Two upright end plates form the guide frame that carries a welding torch down into the 45 degree trough between a beam's web and flange; heights are from the plate's top edge, widths from its middle. The trough's root lies 612 mm below, and the edge of the beam's other flange may come within 116 mm of the middle at 360 mm below. The plate joins a 130 mm wide top plate, lugs whose outer faces are at 87 mm near the top, side bars 40 mm high reaching out to 65 mm at 385 mm below, and runners whose inner faces lie at 50 mm from 478 to 520 mm below. The rear plate also bears the suction nozzle's arm, 40 mm wide and 12 mm thick, welded to its outer face from 448 to 460 mm below. Up to 1 kN passes down through it from a seam wheel, among hot flux and slag; the whole frame is lifted by air, so mass counts, and 160 are needed a year.

The neighbours ask for a different width at each height, so the outline is a profile, laser-cut from 8 mm S235 and welded.

- **Top:** 175 mm wide down to 155 mm, to back the lugs at 87 mm.
- **Waist:** 130 mm wide, to save mass.
- **Side bars:** the plate widens to 140 mm, which leaves 5 mm outside each bar for a weld, and 46 mm to the other flange's edge.
- **Foot:** 100 mm wide, so that the runners lie flat on its edges. At 520 mm below, the trough is still 92 mm wide each side.
- **Notch:** 28 mm high in the bottom edge, over the seam.

Strength isn't the limit: at the waist, 75 x 8 mm remains beside a 55 mm hole, and 1 kN gives under 2 MPa. The thickness is for welding without much warping. Four holes of 55 to 75 mm therefore take 0.7 kg out of each plate; the lowest ends 6 mm above the nozzle's arm, which leaves room for its weld.

The model, in build123d:

```python
"""Frame end, lying flat: Y is the height, with 0 at the top edge, and Z the thickness."""

from build123d import *

FRAME_T = 8
FRAME_OUTLINE = [(87.5, 0), (87.5, -155), (65, -178), (65, -340), (70, -350), (70, -445), (50, -475), (50, -520), (30, -520), (22, -492)]
FRAME_HOLES = [(-110, 75), (-223, 55), (-327, 55), (-413, 58)]
Z = Vector(0, 0, 1)
ORIGIN, CUT = (0, 0, 0), Mode.SUBTRACT


def rod(d, length, *starts, way=Z, mode=Mode.ADD):
    with Locations(*[Plane(Vector(p), z_dir=way) for p in starts or [ORIGIN]]):
        Cylinder(d / 2, length, align=(Align.CENTER, Align.CENTER, Align.MIN), mode=mode)


def holes(d, depth, *starts, way=Z):
    rod(d, depth, *starts, way=way, mode=CUT)


with BuildPart() as plate:
    with BuildSketch() as shape:
        Polygon(*FRAME_OUTLINE[::-1], *[(-x, z) for x, z in FRAME_OUTLINE], align=None)
        fillet(shape.vertices(), 4)
    extrude(amount=FRAME_T)
    for z, d in FRAME_HOLES:
        holes(d, FRAME_T, (0, z))

result = plate.part
```
